Please design the upright that stands between the bottom and top frames of a machine cabinet. The two frames are 688 mm apart, and their rails are 50 mm wide.

At each end one M8 screw comes through the rail on the post's axis and reaches 15.5 mm into the post. Wall panels 1.5 mm thick are held by rubber strips 8.2 mm wide, which plug 12.2 mm deep into the post's sides, centred on the face. Door hinges are screwed to the front face with M6 screws, at heights that are adjusted on assembly.

In the worst case, with a bay standing on two posts, one carries 900 N. The cabinet stands in a clean room and its posts are touched daily. With eight in each machine, we need 96 a year.

A stock 50 mm square slotted profile in 6063-T6 does all three jobs without machining along its length. Its slots are 8.2 mm wide and 12.2 mm deep. They take the panels at the sides, and at the front they take nuts that slide to the hinge's height. Its faces finish flush with the 50 mm rails.

The post is sawn to 688 mm. The profile's 6.8 mm core hole is already the drill size for M8, so both ends are only tapped, 20 mm deep for a screw that enters 15.5 mm.

Strength doesn't decide the section: 900 N on about 1,100 mm² is under 1 MPa. Anodising gives a hard surface that wipes clean. A cloth doesn't reach into an open slot, so snap-in strips close the slots that hands touch, at the cabinet's front and ends, and leave room for the hinges.

The part in FreeCAD (millimetres):

```python
"""Post."""

import FreeCAD as App
import Part
from FreeCAD import Vector

UP = Vector(0, 0, 1)
DOWN = Vector(0, 0, -1)


def grid(a, b):
    """The four corners of a pattern a by b."""
    return [(i * a / 2, j * b / 2) for i in (-1, 1) for j in (-1, 1)]


TABLE = 900
TOP_T = 12
FRAME_Z = 100
FRAME_TOP = TABLE - TOP_T
PROFILE, PROFILE_R, CORE = 50, 3, 6.8  # square profile with 8 mm slots; the core takes M8
SLOT, LIP, SLOT_DEEP, SLOT_WIDE = 8.2, 4.5, 12.2, 21
HALF = PROFILE / 2
OPEN_Z = FRAME_TOP - FRAME_Z - 2 * PROFILE
END_TAP = 20


def mirrored(half):
    """A section from its right half."""
    return half + [(-u, v) for u, v in half[::-1]]


def rounded_bar(x, y, size, r, length):
    """A square bar along z, centred on x, y, with its long edges rounded."""
    bar = Part.makeBox(size, size, length, Vector(x - size / 2, y - size / 2, -length / 2))
    long_edges = [e for e in bar.Edges if abs(e.CenterOfMass.z) < 0.001]
    return bar.makeFillet(r, long_edges)


def prism(points, length):
    """A polygon extruded along z, centred on z = 0."""
    corners = [Vector(u, v, -length / 2) for u, v in points]
    return Part.Face(Part.makePolygon(corners + corners[:1])).extrude(Vector(0, 0, length))


def frame_member(length):
    """A length of profile along z, with its ends tapped."""
    lip, floor = HALF - LIP, HALF - SLOT_DEEP
    groove = prism(mirrored([(SLOT / 2, HALF + 1), (SLOT / 2, lip), (SLOT_WIDE / 2, lip), (SLOT_WIDE / 2, floor + 2), (SLOT_WIDE / 2 - 2, floor)]), length)
    cavity = prism(mirrored([(4.5, 6.5), (8, floor - 2.5)]), length)

    member = rounded_bar(0, 0, PROFILE, PROFILE_R, length)
    for angle in (0, 90, 180, 270):
        member = member.cut(groove.rotated(Vector(0, 0, 0), UP, angle))
        member = member.cut(cavity.rotated(Vector(0, 0, 0), UP, angle))
    for x, y in grid(35.6, 35.6):
        member = member.cut(rounded_bar(x, y, 10, 1.5, length))
    member = member.cut(Part.makeCylinder(CORE / 2, length, Vector(0, 0, -length / 2)))

    member = member.cut(Part.makeCylinder(8 / 2, END_TAP, Vector(0, 0, length / 2), DOWN))
    member = member.cut(Part.makeCylinder(8 / 2, END_TAP, Vector(0, 0, -length / 2), UP))
    return member.removeSplitter()


result = frame_member(OPEN_Z)
Part.show(result)
```
